The lowest shelf in a delivery robot carries a compartment with 10 kg in it. The door's arm sweeps underneath. From the door's axis, x runs right and y rearward.
- Door post below: M6 at (0, 0).
- Right upright on top: M5 at (147, 0), pressing down with up to 460 N when someone pushes the robot. Nothing may support the shelf there; the arm passes 8 below, and the screw's head takes 2.8 of that.
- Left upright, 20 square, passes through at (−147, 0).
- Brackets, M5: (±35, 162), (−147, 23). Rear uprights begin at y 175.
- Compartment, M4: (±95, ±70).
- Underneath, M3: latch at x −30.5 and −0.5, y 88 and 116; switches at (6.3, 71.7), (−67.7, −24.6).
- The door's inner face turns at radius 194.
- A 19 mm pinion stands 136 from the axis toward the left rear at 45°. For removal it is drawn outward to 158, and must lift out past the shelf there.
- 2,000 a year.

The unsupported upright sets the thickness. The door post's single screw can't hold the shelf level, so I treat it as a beam that is held down at the left upright's bracket and rests on the post, 147 mm to each side, with about 200 mm of its width working. In 6 mm aluminium, 460 N lowers the right end by 3.9 mm, and the gap under the screw's head is 5.2. In a 4 mm plate it would sink by 13 and touch the door's arm. The stress is only about 56 MPa, so 6061-T6 has plenty left.

The outline is a circle of radius 190, which leaves 4 mm to the door, cut straight at y 174 in front of the rear uprights. One notch lets the left upright through with 1.5 mm to spare. A second, 26 mm wide, opens toward the left rear so that the pinion can rise past the edge.

It stays flat, so laser cutting and tapping finish it. At 6 mm the M3, M4 and M5 threads sit directly in the plate. Hands can meet the edge, so it is brushed.

The part in CadQuery (millimetres):

```python
"""Lower shelf. The door's axis, from which the brief measures, stands at x = 0, y = -35; the underside is z = 0."""

import math
import cadquery as cq

SHELF_T = 6
CORNER_SCREW = 13
LOWER_R = 190
PROFILE, SIDE_X, REAR_X, REAR_Y = 20, 147, 35, 150
LINER_FOOT = (95, 70)
DOOR_Y, DOOR_SWING = -35, 105  # the doors' axis and travel
FLAG_ANGLE, FLAG_R, FLAG_W, SWITCH_R, SWITCH_LEAD = 180, 80, 22, 72, 5  # each end switch stands 5 degrees beyond the flag's middle
MODULE = 1
RACK_TEETH = 255
PINION_TEETH = 17
PINION_Y = MODULE * (RACK_TEETH + PINION_TEETH) / 2 + 0.2  # 0.2 wide, so that the mesh needs no setting
DRIVE_TURN = 45  # motor, rack and stops of the lower drive are turned to the left, clear of the rear uprights
PINION_WAY = (-13, 13, 10, 70)
BOLT_W = 8
BOLT_PLAY = 0.5
LOCK_SIZE = (22, 40, 19)
LOCK_GAP = 2
LOCK_SCREW = (15, 14)
SIDES = (1, -1)


def four(x, y, at=(0, 0)):
    """Four places, mirrored both ways about at."""
    return [(at[0] + sx * x, at[1] + sy * y) for sy in SIDES for sx in SIDES]


def polar(r, angle, y=0):
    """A place r from (0, y), at an angle from the front toward the right."""
    return r * math.sin(math.radians(angle)), y - r * math.cos(math.radians(angle))


def window(x0, x1, y0, y1, r=0):
    body = (
        cq.Workplane("XY")
        .box(abs(x1 - x0), abs(y1 - y0), SHELF_T, centered=(True, True, False))
        .translate(((x0 + x1) / 2, (y0 + y1) / 2, 0))
    )
    return body.edges("|Z").fillet(r) if r else body


REAR_UPRIGHTS = [(s * REAR_X, REAR_Y) for s in SIDES]
SWITCH_ANGLES = FLAG_ANGLE - SWITCH_LEAD, FLAG_ANGLE + DOOR_SWING + SWITCH_LEAD
LOCK_MIDDLE = (-(FLAG_W + BOLT_W) / 2 - BOLT_PLAY, DOOR_Y + FLAG_R + LOCK_GAP + LOCK_SIZE[1] / 2)

switch_screws = [polar(SWITCH_R, a, DOOR_Y) for a in SWITCH_ANGLES]
lock_screws = four(*LOCK_SCREW, LOCK_MIDDLE)
liner_screws = four(*LINER_FOOT, (0, DOOR_Y))

# Where the corner brackets meet the uprights: before the rear uprights, and behind the side upright that passes the shelf
corner_screws = [(x, y - PROFILE / 2 - CORNER_SCREW) for x, y in REAR_UPRIGHTS]
corner_screws.append((-SIDE_X, DOOR_Y + PROFILE / 2 + CORNER_SCREW))

back, notch = REAR_Y - PROFILE / 2 - 1, PROFILE / 2 + 1.5

pinion_way = (
    window(*PINION_WAY, 8)
    .translate((0, PINION_Y, 0))
    .rotate((0, 0, 0), (0, 0, 1), DRIVE_TURN)
    .translate((0, DOOR_Y, 0))
)

# A round shelf, notched for the side upright that passes it
result = (
    cq.Workplane("XY")
    .moveTo(0, DOOR_Y)
    .circle(LOWER_R)
    .extrude(SHELF_T)
    .cut(window(-150, 150, back, 200))
    .cut(window(-(SIDE_X - notch), -220, DOOR_Y - notch, DOOR_Y + notch, 3))
    .cut(pinion_way)
)

for d, places in (
    (5, corner_screws),  # M5
    (5.5, [(SIDE_X, DOOR_Y)]),
    (6.6, [(0, DOOR_Y)]),
    (4, liner_screws),
    (3, switch_screws + lock_screws),
):
    holes = cq.Workplane("XY").pushPoints(places).circle(d / 2).extrude(SHELF_T)
    result = result.cut(holes)
```
